- It is the fixed abutment for an M8 x 100 screw that pushes a conveyor's tail drum outward to tighten the belt, one on each side.
- Datum: the drum's axis in its normal place, and the outer face of the conveyor's 4 mm side plate.
- The screw pushes on a round slide, 30 mm across, that stands 18 mm out from the plate.
- The drum moves 15 mm inward for lacing the belt and 55 mm outward for tightening.
- A 13 mm hexagon nut, 6.8 mm thick, locks the screw on the side away from the drum.
- Push: up to 1 kN.
- Wet and dirty. Twelve a year.

A 16 mm length of 20 mm square bar with an M8 thread right through does the job. The thread is 2 diameters long, so 1 kN is nothing to it. The nut's corners set the size: they reach 7.5 mm from the screw. With the screw 10 mm off the side plate they clear it by 2.5 mm, while 16 mm bar would leave only half a millimetre. At 10 mm the screw also meets the slide near its middle.

I place the block's front 32 mm from the drum's axis. That leaves 17 mm to the slide, so the drum can come in by 15 mm. Fully out, the screw spans 88 mm from the block's back to the slide, which leaves 12 mm under its head. Up to 4 mm of that has no full thread, so at least 8 mm is left for the 6.8 mm lock nut. This sets the block's length: a full cube of 20 mm would leave only 8 mm under the head, and the last 2.8 mm of the drum's travel couldn't be locked.

It is sawn from mild steel, tapped and welded on along the two edges that run with the screw. A weld across the back would foul the nut, and one across the front the slide, which comes within 2 mm when the drum is fully in. A bent bracket with a nut would need more work.

The model, in CadQuery:

```python
"""Take-up block.

The origin is on the screw's axis, 10 mm behind the block's front, 42 mm inward of the drum's axis and 10 mm off the side plate.
The screw runs along y, with the drum toward +y.
"""

import cadquery as cq

TAKE_UP_BLOCK, TAKE_UP_LONG = 20, 16  # square bar; its length leaves the lock nut full thread when the drum is fully out

back = TAKE_UP_BLOCK / 2 - TAKE_UP_LONG

# The normal of XZ is -y, so the bar is extruded backwards to run toward +y.
result = (
    cq.Workplane("XZ", origin=(0, back, 0))
    .rect(TAKE_UP_BLOCK, TAKE_UP_BLOCK)
    .circle(8 / 2)
    .extrude(-TAKE_UP_LONG)
)
```
